- Covers the opening of a firebox drum 280 mm across. Datum: the drum's axis and mid-length; 0° is the drum's own front, 90° its top. The drum is mounted turned 4° to the rear, so on the smoker its 0° lies 4° above the level of the axis.
- Opening: −1° to 119°, 230 mm long. The lid lies on the drum round it, with no seal or latch.
- The skirts of the drum's end caps stand proud of it from 131 mm either side of the middle.
- Two hinge leaves, with feet 106 mm wide centred 73 mm either side of the middle, are welded on top near 118°. The pins are at 131°.
- A bow handle sits at 18°, held by two M6 screws 122 mm apart, put in from inside.
- It should lift with under 10 N at the handle.
- Worst load: a 35 N push on the handle with the lid open, when the smoker is about to tip.
- Painted all over, hot, outdoors. 20,000 a year.

Nothing seals this lid but its own lap, so I give it 12 mm at each end and 6°, about 15 mm, at front and rear. That makes it 254 mm long, from −7° to 125°. It clears the cap skirts by 4 mm at each end and just takes the hinge feet.

It is plain DC01, bent in a die to an inside radius of 140.2 mm; the 0.2 mm over the drum is room for paint.

The push on the open lid bends the sheet beside the hinge feet. I use 1.25 mm, which has 2.4 times the bending strength of 0.8 mm; a push test must confirm it. The sheet weighs 0.8 kg and needs only about 4 N at the handle, so the weight does no harm.

The corners are rounded to 4 mm for hands. The two 6.6 mm handle holes are blanked with the outline, before bending.

CAD program (FreeCAD, mm):

```python
"""Firebox lid."""

import FreeCAD as App
import Part
from FreeCAD import Vector
from math import cos, radians, sin

M6_HOLE = 6.6
DRUM_R = 140
FIREBOX_LID_L = 254
LID_FROM, LID_TO, LID_CORNER = -7, 125, 4
LID_T = 1.25  # bears a push on the open lid until the cart tips
LID_PLAY = 0.2
LID_R = DRUM_R + LID_PLAY
HANDLE_SPAN = 122
HANDLE_ANGLE = 18


def sind(a):
    return sin(radians(a))


def cosd(a):
    return cos(radians(a))


def row(count, pitch):
    """Evenly spaced places about zero."""
    return [(i - (count - 1) / 2) * pitch for i in range(count)]


def rim(angle, r):
    """(y, z) at that angle and radius of a chamber."""
    return -r * cosd(angle), r * sind(angle)


LID_TURN = 270 - (LID_FROM + LID_TO) / 2  # a lid is drawn crown down, as it lies in the die

length = FIREBOX_LID_L
start, end = LID_FROM + LID_TURN, LID_TO + LID_TURN
middle = (start + end) / 2

inner = [Vector(-length / 2, *rim(a, LID_R)) for a in (start, middle, end)]
outer = [Vector(-length / 2, *rim(a, LID_R + LID_T)) for a in (end, middle, start)]
profile = Part.Wire([
    Part.Arc(*inner).toShape(),
    Part.LineSegment(inner[-1], outer[0]).toShape(),
    Part.Arc(*outer).toShape(),
    Part.LineSegment(outer[-1], inner[0]).toShape(),
])
lid = Part.Face(profile).extrude(Vector(length, 0, 0))

# the four corners are the only edges as short as the sheet is thick
corners = [e for e in lid.Edges if abs(e.Length - LID_T) < 0.001]
lid = lid.makeFillet(LID_CORNER, corners)

outward = Vector(0, *rim(HANDLE_ANGLE + LID_TURN, 1))
handle_holes = [
    Part.makeCylinder(M6_HOLE / 2, 10, Vector(x, 0, 0) + outward * (DRUM_R - 5), outward)
    for x in row(2, HANDLE_SPAN)
]

result = lid.cut(handle_holes)
Part.show(result)
```
